Two inductive sensors tell a lapping machine whether its ring gear is up or down. They need a target that rides on the ring's lift sleeve. Radii r in mm are from the sleeve's axis, heights z from the two threads that hold the target.

- Fasten to a flat on the sleeve at r 104, with M5 threads 7 to each side of the middle.
- Pass between two gears: the upper one's face is at z −15 from r 126 to 171, and the lower one comes up to z −28 within r 153.
- Stay below a turning housing at z 11.
- Sensors are M12 with a range of 4 and faces at r 202. With the ring up, one looks at z −21 and must see the target, while the other, at z −64, must not. With the ring down, one looks at z −39 and must see it, while the other, at z 4, must not.
- No load but its own weight; some grease.
- 60 a year.

A strip bent twice does all of this: a foot on the sleeve, an arm out between the gears, and a tab in front of the sensors. It is laser-cut from DC01, because mild steel gives inductive sensors their full range, and zinc-plated.

The sheet is 3.04 thick and 30 wide. In the gap of 13 between the gears the arm runs 5.5 over the lower one and 4.5 under the upper one.

The tab's outer face is at r 200, 2 from the sensors and so at half their range. The tab reaches from z −19.5 to −40.5. Above z −25.5 its bend curves away from the sensors, so in the middle a tongue 14 wide is cut free of the bend and stands straight up from the tab. With the ring down, the sensor that must switch looks 1.5 inside the lower edge, so it switches just as the ring arrives. The one that must not switch is more than 23 away from the tab, with the ring up or down.

With the ring up, the bend alone would be 4 from the sensor at z −21, the very end of its range. The sensor might not switch, and the lift would then run on against its stop. The tongue puts flat steel 2 from it and ends 1.5 above its middle, so this sensor too switches just as the ring arrives. Setting the sensor lower instead would stop the ring lower by as much. The tongue is cut with the blank and needs no bend of its own. Slits of 1 part it from the two strips, each 7 wide, that carry the tab's small weight.

The foot ends at z 9, 2 under the housing. Its two holes of 5.5 leave the M5 screws a little play.

The model, in build123d:

```python
"""Lift flag. Reaches out between the two gears to the two sensors.

x = 0 is the sleeve's flat at r 104, and x runs outward; z = 0 is the arm's underside, 22.5 below the two threads.
"""

import math
from build123d import *

STOUT = 3.04
BOWL_Z = 765
FLAG_ROOT, FLAG_TIP, FLAG_Z, FLAG_W, FLAG_TAB, FLAG_SCREWS = 104, 200, 731.5, 30, 18, [(y, 754) for y in (-7, 7)]
BEND, TONGUE_W, SLIT = 3, 14, 1  # inside radius; the tongue that stands up from the tab, and the slits beside it
CLEAR = {3: 3.4, 4: 4.5, 5: 5.5, 6: 6.6, 8: 9, 10: 11, 12: 13.5}
UP = (0, 0, 1)
DOWN = (0, 0, -1)
RIGHT = (1, 0, 0)
UNDER = (Align.CENTER, Align.CENTER, Align.MAX)


def outline(points):
    """A face through (x, y) or (x, y, corner radius), looking along +z."""
    runs = []
    for before, point, after in zip([points[-1], *points], points, [*points[1:], points[0]]):
        p = Vector(*point[:2])
        if len(point) < 3:
            runs.append([p])
            continue
        a, b = (Vector(*before[:2]) - p).normalized(), (Vector(*after[:2]) - p).normalized()
        half = math.acos(a.dot(b)) / 2
        leg = point[2] / math.tan(half)
        runs.append([p + a * leg, p + (a + b).normalized() * (point[2] / math.sin(half) - point[2]), p + b * leg])
    edges = []
    for run, following in zip(runs, [*runs[1:], runs[0]]):
        if len(run) == 3:
            edges.append(Edge.make_three_point_arc(*run))
        if (following[0] - run[-1]).length > 1e-6:
            edges.append(Edge.make_line(run[-1], following[0]))
    face = Face(Wire(edges))
    return face if face.normal_at().Z > 0 else -face


def strip_sides(points, t, r):
    """Both faces of a bent sheet that lies to the left of the line through points; r is the inside radius."""
    p = [Vector(*q) for q in points]
    normals = [Vector(a.Y - b.Y, b.X - a.X).normalized() for a, b in zip(p, p[1:])]
    near, far = [], []
    for k, q in enumerate(p):
        a, b = normals[max(k - 1, 0)], normals[min(k, len(normals) - 1)]
        across, turn = q + (a + b) * (t / (1 + a.dot(b))), a.cross(b).Z
        radii = ((), ()) if abs(turn) < 1e-9 else ((r + t,), (r,)) if turn > 0 else ((r,), (r + t,))
        near.append((q.X, q.Y, *radii[0]))
        far.append((across.X, across.Y, *radii[1]))
    return near, far


def strip(points, t, r):
    near, far = strip_sides(points, t, r)
    return outline(near + far[::-1])


def facing(point, way):
    """The place whose +z points against way: a screw placed so goes in along way."""
    return Plane(Vector(*point), z_dir=-Vector(*way)).location


def boss(places, d, long, way=UP, mode=Mode.ADD):
    with Locations(*[facing(p, way) for p in places]):
        Cylinder(d / 2, long, align=UNDER, mode=mode)


def drill(places, d, depth, way=DOWN):
    boss(places, d, depth, way, Mode.SUBTRACT)


reach = FLAG_TIP - FLAG_ROOT - STOUT
with BuildPart() as part:
    extrude(Plane.XZ * strip([(0, BOWL_Z - FLAG_Z - 2), (0, 0), (reach, 0), (reach, -FLAG_TAB)], STOUT, BEND), FLAG_W / 2, both=True)
    with Locations((reach - BEND - SLIT, 0, -BEND - SLIT)):  # window in the upper bend
        Box(2 * (STOUT + BEND), TONGUE_W + 2 * SLIT, 2 * (STOUT + BEND), align=(Align.MIN, Align.CENTER, Align.MIN), mode=Mode.SUBTRACT)
    with Locations((reach, 0, -BEND - SLIT)):  # tongue, flat in front of the sensor and level with the arm's top
        Box(STOUT, TONGUE_W, STOUT + BEND + SLIT, align=(Align.MIN, Align.CENTER, Align.MIN))
    drill([(0, y, z - FLAG_Z) for y, z in FLAG_SCREWS], CLEAR[5], STOUT, RIGHT)

result = part.part
```
